Background: front half of a toy robot's right forearm, which joins a lit, fixed hand to the upper arm. Datum: the elbow axis, in the seam. x runs across, z along the forearm, the hand at negative z.
- Upper arm: about 14.5 mm wide and deep, entering at the elbow bent by 30 degrees. From there it rises toward the front, and leans about 18 degrees toward positive x. A hexagonal stub, 6 mm across corners, ends 11.3 mm to each side on the elbow axis.
- Hand: hexagonal wrist, 19 mm across corners, through the end of the cuff; behind it a round flange of 22 mm, its front face at z −39.6. It must neither turn nor pull out.
- Lamp: 5 mm LED with a 5.8 mm rim, 1 mm thick, at z −33 to −34, shining into the hand.
- Back half: 2.3 × 8 screws from behind at (−7, −12) and (7, −25). Their heads seat 2.6 mm behind the seam. Round each screw the seam has a socket, 4.8 mm wide and 1 mm deep, for a spigot of the front half.
- Pull on the hand: 70 N.
- Yearly need: 100,000.

Hand, lamp and elbow are all trapped between two halves, so the only fasteners are the two screws. The cuff's end has a hexagonal opening, 19.2 mm across corners, which keys the wrist. The 22 mm flange bears behind it on about 140 mm², so 70 N presses with only 0.5 MPa.

A rib across the forearm is grooved to 6 mm for the lamp's rim, and holds it on the axis of the hand.

At the elbow two side ribs, from x 9.6 outward, carry hexagonal pockets 6.1 mm across corners. They are turned by 30 degrees, which sets the bend. The opening above them is shaped to let the upper arm in at that angle.

The shell is ABS, with 1.3 mm walls and a raised border on its front. Round bosses stand out on both sides, and slides in the mould form their recesses.

CAD program (CadQuery, mm):

```python
"""Right forearm front, drawn with the seam on the XY plane. The brief's z runs along Y here, and Z points out of the front."""

import math
import cadquery as cq


def tan(degrees):
    return math.tan(math.radians(degrees))


LIMB_WALL = 1.3
SKIN_DRAFT, END_DRAFT, DRAFT, PIN_DRAFT = 2, 1.2, 1, 0.6
PLAY = 0.1
TALL = 42  # higher than any shell
CORE_REACH = 7  # a core pin is at most so many diameters long
PILOT, NUT_BOSS = 1.8, 4.6
SPIGOT = 1
ELBOW_BEND = 30
ELBOW_HEX, ELBOW_HALF = 6, 11.3
FOREARM = ((-40, -13.8, 13.8, 13.8, 2), (-33, -14.5, 14.5, 14.5, 2.1), (-21, -16, 16, 16.3, 2.2), (-8, -15.5, 15.5, 15.8, 2.2), (1, -13, 13, 13, 2.2),
           (5, -10, 10, 10.5, 2.2))
ELBOW_OPENING = ((-2, -8.2, 8.2, 8, 2.4), (2, -9.4, 7.6, 10.3, 2.5), (7, -11.8, 6.6, 13.4, 2.5))
CLAW_CUFF = ((13.5, -37.2), (15, -37.5), (16, -38.3), (16.4, -39.5), (16.1, -40.8), (15.2, -41.7), (14, -42), (8, -42.2))
BUTTON_AT, BUTTON = -16.5, ((4.8, 13), (4.5, 17.6), (3.8, 18.3), (0, 18.35))
CLAW_PLATE = ((9, -34), (9, -19), (5, -15.5))
FOREARM_SCREWS = ((-7, -12), (7, -25))
WRIST_HEX, WRIST_FLANGE, WRIST_NECK, CLAW_LAMP = 19, 22, (-42.3, -39.7), -33


def flowing(rows, count):
    """Rows at even steps, on curves that pass through the given ones and never overshoot them."""
    steps = [math.hypot(b[0] - a[0], max(abs(q - p) for p, q in zip(a[1:4], b[1:4]))) for a, b in zip(rows, rows[1:])]
    rates = [[(q - p) / h for p, q in zip(a, b)] for a, b, h in zip(rows, rows[1:], steps)]
    slopes = [rates[0], *([2 * p * q / (p + q) if p * q > 0 else 0 for p, q in zip(a, b)] for a, b in zip(rates, rates[1:])), rates[-1]]
    out = []
    for i in range(count):
        s, k = i * sum(steps) / (count - 1), 0
        while k < len(steps) - 1 and s > steps[k]:
            s, k = s - steps[k], k + 1
        t, h = s / steps[k], steps[k]
        out.append([(1 + 2 * t) * (1 - t) ** 2 * a + t * (1 - t) ** 2 * h * p + t * t * (3 - 2 * t) * b + t * t * (t - 1) * h * q
                    for a, b, p, q in zip(rows[k], rows[k + 1], slopes[k], slopes[k + 1])])
    return out


def inset(rows, wall):
    """The rows of a surface that lies a wall's thickness further in (further out, if negative)."""
    first, last = rows[0][0] + wall, rows[-1][0] - wall
    out = []
    for row in rows[::4]:
        at = first + (row[0] - rows[0][0]) * (last - first) / (rows[-1][0] - rows[0][0])
        seen = min(max(at, rows[0][0] - abs(wall) * 0.999), rows[-1][0] + abs(wall) * 0.999)
        near = [(r, math.copysign(math.sqrt(wall**2 - (r[0] - seen) ** 2), wall)) for r in rows if abs(r[0] - seen) < abs(wall)]
        inner, outer = (min, max) if wall > 0 else (max, min)
        low, high, deep = outer(r[1] + d for r, d in near), inner(r[2] - d for r, d in near), inner(r[3] - d for r, d in near)
        if high - low > 2 and deep > 1:
            out.append([at, low, high, deep, min(near, key=lambda n: abs(n[0][0] - seen))[0][4]])
    return out


def body(rows, wall=0, room=False, sections=20):
    """Half a smooth solid on the parting plane. A row is (place along Y, from, to, depth, fullness):
    fullness 2 is an ellipse and 5 nearly square.
    With wall, the surface that much further in; a room reaches past the parting."""
    if wall:
        rows = inset(flowing(rows, 801), wall)
    wires, base = [], -1 if room else 0
    for i, (at, low, high, deep, fullness) in enumerate(flowing(rows, sections)):
        crest, reach = (low + high) / 2, (high - low) / 2
        k = (2 ** (-1 / fullness) - 0.5) / 0.375
        d = min(tan(SKIN_DRAFT) * k * deep, 0.2 * reach)
        poles = [(low, base), (low + d, k * deep), (crest - k * (reach - d), deep), (crest, deep),
                 (crest + k * (reach - d), deep), (high - d, k * deep), (high, base)]
        tilt = tan(END_DRAFT) * (1 - 2 * i / (sections - 1))
        points = [cq.Vector(x, at + tilt * z, z) for x, z in poles]
        tangents = [(points[n + 1] - points[n]) * 3 for n in (0, 3, 5)]
        arch = cq.Edge.makeSpline(points[::3], tangents, parameters=[0, 1, 2], scale=False)
        wires.append(cq.Wire.assembleEdges([arch, cq.Edge.makeLine(points[-1], points[0])]))
    return cq.Workplane(obj=cq.Solid.makeLoft(wires))


def outline(corners, z, grow):
    """A counterclockwise polygon at height z, its sides moved out by grow."""
    points = [cq.Vector(x, y, z) for x, y in corners]
    moved = []
    for i, point in enumerate(points):
        a, b = (point - points[i - 1]).normalized(), (points[(i + 1) % len(points)] - point).normalized()
        moved.append(point + (a + b).cross(cq.Vector(0, 0, 1)) * (grow / (1 + a.dot(b))))
    return cq.Wire.makePolygon(moved, close=True)


def prism(corners, z0, z1, draft=DRAFT, grow=0):
    """The polygon, grown by grow, at z0, and drawn to z1; it narrows on its way by the draft."""
    wires = [outline(corners, z0, grow), outline(corners, z1, grow - (z1 - z0) * tan(draft))]
    return cq.Workplane(obj=cq.Solid.makeLoft(wires, True))


def rib(x0, x1, y0, y1, tip=-2):
    """A rib that hangs from a shell's wall down to tip."""
    return prism([(x0, y0), (x1, y0), (x1, y1), (x0, y1)], tip, TALL, -PIN_DRAFT)


def both_sides(corners):
    """A polygon from its right half."""
    return [*corners, *((-x, y) for x, y in corners[::-1])]


def to_axis(profile):
    """The (radius, place along the axis) pairs of a profile, closed at the axis."""
    return list(dict.fromkeys([(0, profile[0][1]), *profile, (0, profile[-1][1])]))


def turned(profile, plane="YZ", origin=(0, 0, 0)):
    """A round solid from (radius, place along its axis) pairs. The axis is the plane's x direction."""
    return (
        cq.Workplane(plane, origin=origin)
        .polyline([(s, -r) for r, s in to_axis(profile)])
        .close()
        .revolve(360, (0, 0, 0), (1, 0, 0))
    )


def tube(at, outer, bore, tip, deep=4, root=TALL):
    """A boss that hangs from a shell's wall down to tip. Its bore has a lead-in, and has its size at deep."""
    def radius(z):
        return bore / 2 + (tip + deep - z) * tan(PIN_DRAFT)

    end = min(tip + CORE_REACH * bore, root)
    profile = [(radius(tip) + 0.2, tip), (radius(tip + 0.3), tip + 0.3), (radius(end), end)]
    if end < root:
        profile += [(0, end), (0, root)]
    profile += [(outer / 2 + (root - tip) * tan(PIN_DRAFT), root), (outer / 2, tip)]
    return cq.Workplane("XZ", origin=(*at, 0)).polyline(profile).close().revolve(360, (0, 0, 0), (0, 1, 0))


def nut_boss(at):
    """The boss that a screw cuts its thread in. Its tip is a spigot, which enters the other half's well boss."""
    return tube(at, NUT_BOSS, PILOT, -SPIGOT)


def spigot(at):
    return tube(at, NUT_BOSS, PILOT, -SPIGOT, root=0)


# The skin
cuff = (
    cq.Workplane("XY")
    .polyline([(-r, s) for r, s in to_axis(CLAW_CUFF)])
    .close()
    .revolve(180, (0, 0, 0), (0, 1, 0))
)
button = (
    cq.Workplane("XY", origin=(0, BUTTON_AT, 0))
    .polyline([(s, r) for r, s in to_axis(BUTTON)])
    .close()
    .revolve(180, (0, 0, 0), (1, 0, 0))
)

# The raised frame around the claw plate
narrowing = (TALL + 1) * tan(DRAFT)
frame = (
    cq.Workplane("XY", origin=(0, -18, -1))
    .placeSketch(
        cq.Sketch().rect(24, 34).vertices().fillet(3),
        cq.Sketch()
        .rect(24 - 2 * narrowing, 34 - 2 * narrowing)
        .vertices()
        .fillet(3 - narrowing)
        .moved(cq.Location(cq.Vector(0, 0, TALL + 1))),
    )
    .loft(ruled=True)
    .cut(prism(both_sides(CLAW_PLATE), -2, TALL + 1, -DRAFT, 1.2))
)

skin = (
    body(FOREARM)
    .union(cuff)
    .union(button)
    .union(button.mirror("YZ"))
    .union(body(FOREARM, -0.5).intersect(frame))
)

# The room inside, which traps the hand, a claw, and its lamp
lamp = turned([(2, CLAW_LAMP + 3), (2, CLAW_LAMP + 0.03), (3, CLAW_LAMP + 0.03), (3, CLAW_LAMP - 1.03), (2.55, CLAW_LAMP - 1.03), (2.55, CLAW_LAMP - 4)])
flange = turned([(WRIST_FLANGE / 2 + 0.6, WRIST_NECK[1] + 3), (WRIST_FLANGE / 2 + 0.6, WRIST_NECK[1] + 0.05), (0, WRIST_NECK[1] - 0.45)])
wrist = cq.Workplane("XZ", origin=(0, -46, 0)).polygon(6, WRIST_HEX + 2 * PLAY).extrude(-8)
elbow = (
    cq.Workplane("YZ")
    .transformed(rotate=(0, 0, ELBOW_BEND))
    .polygon(6, ELBOW_HEX + PLAY)
    .extrude(ELBOW_HALF + PLAY, both=True)
)

room = (
    body(FOREARM, LIMB_WALL, room=True)
    .cut(rib(9.6, 20, -4.2, 8))
    .cut(rib(-20, -9.6, -4.2, 8))
    .cut(rib(-20, 20, CLAW_LAMP - 2, CLAW_LAMP + 1.1))
    .union(lamp)
    .union(flange)
    .union(wrist)
    .union(body(ELBOW_OPENING, room=True).mirror("YZ"))
    .union(elbow)
)
for at in FOREARM_SCREWS:
    room = room.cut(nut_boss(at))

recess = turned(((2.7, 17.7), (3.4, TALL + 10)), "XZ", (0, BUTTON_AT, 0))

result = skin.cut(room).cut(recess).cut(recess.mirror("YZ"))
for at in FOREARM_SCREWS:
    result = result.union(spigot(at))
```
